- Job: one of two top members of a welded vehicle frame; it carries one side of a roller conveyor.
- Datum: middle of its top face, x along the rail.
- Below: three posts, 40 mm square, at x = -400, 0 and 400, ending 40 mm under the top face.
- Inboard: cross tubes at x = ±400 end 20 mm from the rail's centreline. Outboard: a panel flange starts 22 mm from it; door keepers and stops join the outer face at x = ±158 and ±218.
- The conveyor's feet lie along the top face, over a thin roof sheet. M10 bolts come down at x = ±60 and ±350 into threaded bosses 18 mm across and 40 long; 8 mm dowels at x = ±210 locate it.
- Ends: covers begin at x = ±470.
- Load: 2.5 kN downward, spread over the length.
- Indoors, occasional drips. 40 a year.

The neighbours ask for a straight member 40 mm high and 40 wide, so stock square tube in S235 fits without any forming. It is sawn to 920 mm, which leaves 10 mm to the cover at each end.

A 2 mm wall is enough: 2.5 kN over 920 mm, on posts 400 apart, bends it with about 54 Nm. Even at a section with boss holes that is 25 MPa.

A thread in 2 mm would not hold an M10 bolt, so the four bosses pass through both walls and are welded in. Their holes are 18.2 mm, a slip fit for welding. The dowel holes also go through both walls, so a dowel is held at two levels. They are reamed to 8 H7 only in the welded frame, because welding would move holes finished earlier. The rail is powder coated with the frame.

The part in build123d (millimetres):

```python
"""Upper rail, about the middle of the tube; the brief's datum, on the top face, lies at z = 20."""

from build123d import *

TUBE, TUBE_WALL, TUBE_R = 40, 2, 4
RAIL_X = 460
DECK_BOLTS, DECK_DOWEL, DOWEL_D, BOSS_D, WELD_PLAY = (60, 350), 210, 8, 18, 0.2


def square_tube(length):
    """Along x, about its middle."""
    with BuildPart() as tube:
        with BuildSketch(Plane.YZ):
            RectangleRounded(TUBE, TUBE, TUBE_R)
            RectangleRounded(TUBE - 2 * TUBE_WALL, TUBE - 2 * TUBE_WALL, TUBE_R - TUBE_WALL, mode=Mode.SUBTRACT)
        extrude(amount=length / 2, both=True)
    return tube.part


with BuildPart() as rail:
    add(square_tube(2 * RAIL_X))
    with Locations(*[(side * x, 0) for x in DECK_BOLTS for side in (-1, 1)]):
        Cylinder((BOSS_D + WELD_PLAY) / 2, TUBE, mode=Mode.SUBTRACT)
    with Locations((-DECK_DOWEL, 0), (DECK_DOWEL, 0)):
        Cylinder(DOWEL_D / 2, TUBE, mode=Mode.SUBTRACT)  # H7

result = rail.part
```
